Two of these close the flanks of an underwater vehicle's open frame, one a side, which makes 100 a year. Each stands between two horizontal decks 116 mm apart, in facing grooves 3.6 mm wide and 3.3 mm deep. Seen from above, with x along the vehicle and y outward from its centre, the grooves start at (±173.8, 66.1), rise at 28° and meet in a bend of 45 mm radius at x = 0.

Two thruster leads cross the wall on the lower deck at x = ±123, each with a moulded plug 16 mm across that must pass through. It sees sea water and sunlight, and no load beyond the wash of the propellers.

With only wash to resist, the wall can be thin sheet held by its edges. I cut it from 3 mm polypropylene, of a grade stabilised against sunlight, and bend it hot once, through 56°, over a form of 43.5 mm radius, which is that of the wall's inner face. It needs no screws: the decks trap it.

It is 122 mm high, so it enters both grooves and keeps 0.6 mm of play in height. The 3.6 mm grooves leave 0.3 mm a side for the sheet's thickness, and 2 mm beyond each end. A bend that is 2° out sets each end 3 mm off its groove, but the sheet is so limp that less than 1 N there springs it in.

Each lead gets a mousehole, open at the lower edge, so the wall can also be lowered over a lead that already lies there. It is 18 mm wide with a round top 21 mm up. About 3 mm of that sits in the groove, which leaves nearly 18 mm over the deck for the 16 mm plug. The two holes are symmetrical, so one part serves both sides.

CAD program (CadQuery, mm):

```python
"""Side wall."""

import math
import cadquery as cq

GAP = 116
PLUG_WAY_W = 18
WALL_T, WALL_END, WALL_ANGLE, WALL_R, WALL_GROOVE, WALL_PLAY = 3, (172, 67), 28, 45, 3.3, 0.3
WALL_H = GAP + 2 * (WALL_GROOVE - WALL_PLAY)
WALL_APEX = WALL_END[1] + WALL_END[0] * math.tan(math.radians(WALL_ANGLE))
MOUSEHOLE_AT, MOUSEHOLE_W, MOUSEHOLE_H = 55, PLUG_WAY_W, 21  # passes a thruster's lead with its plug; measured from the wall's end and edge
SIDES = (-1, 1)


def polar(r, degrees):
    return r * math.cos(math.radians(degrees)), r * math.sin(math.radians(degrees))


def wall_plan(width):
    """The starboard wall from above."""
    (x, y), (c, s) = WALL_END, polar(1, WALL_ANGLE)
    dx, dy = width / 2 * s, width / 2 * c
    outer, inner = WALL_R + width / 2, WALL_R - width / 2
    bend_y = WALL_APEX - WALL_R / c  # common centre of both bend radii
    return (
        cq.Workplane("XY")
        .moveTo(x + dx, y + dy)
        .lineTo(outer * s, bend_y + outer * c)
        .threePointArc((0, bend_y + outer), (-outer * s, bend_y + outer * c))
        .lineTo(-x - dx, y + dy)
        .lineTo(-x + dx, y - dy)
        .lineTo(-inner * s, bend_y + inner * c)
        .threePointArc((0, bend_y + inner), (inner * s, bend_y + inner * c))
        .lineTo(x - dx, y - dy)
        .close()
    )


MOUSEHOLE_XY = (WALL_END[0] - polar(MOUSEHOLE_AT, WALL_ANGLE)[0], WALL_END[1] + polar(MOUSEHOLE_AT, WALL_ANGLE)[1])

c, s = polar(1, WALL_ANGLE)
wall = wall_plan(WALL_T).extrude(WALL_H)
for k in SIDES:
    plane = cq.Plane(origin=(k * MOUSEHOLE_XY[0], MOUSEHOLE_XY[1], 0), xDir=(0, 0, 1), normal=(k * s, c, 0))
    mousehole = cq.Workplane(plane).slot2D(2 * MOUSEHOLE_H, MOUSEHOLE_W).extrude(WALL_T, both=True)
    wall = wall.cut(mousehole)

result = wall
```
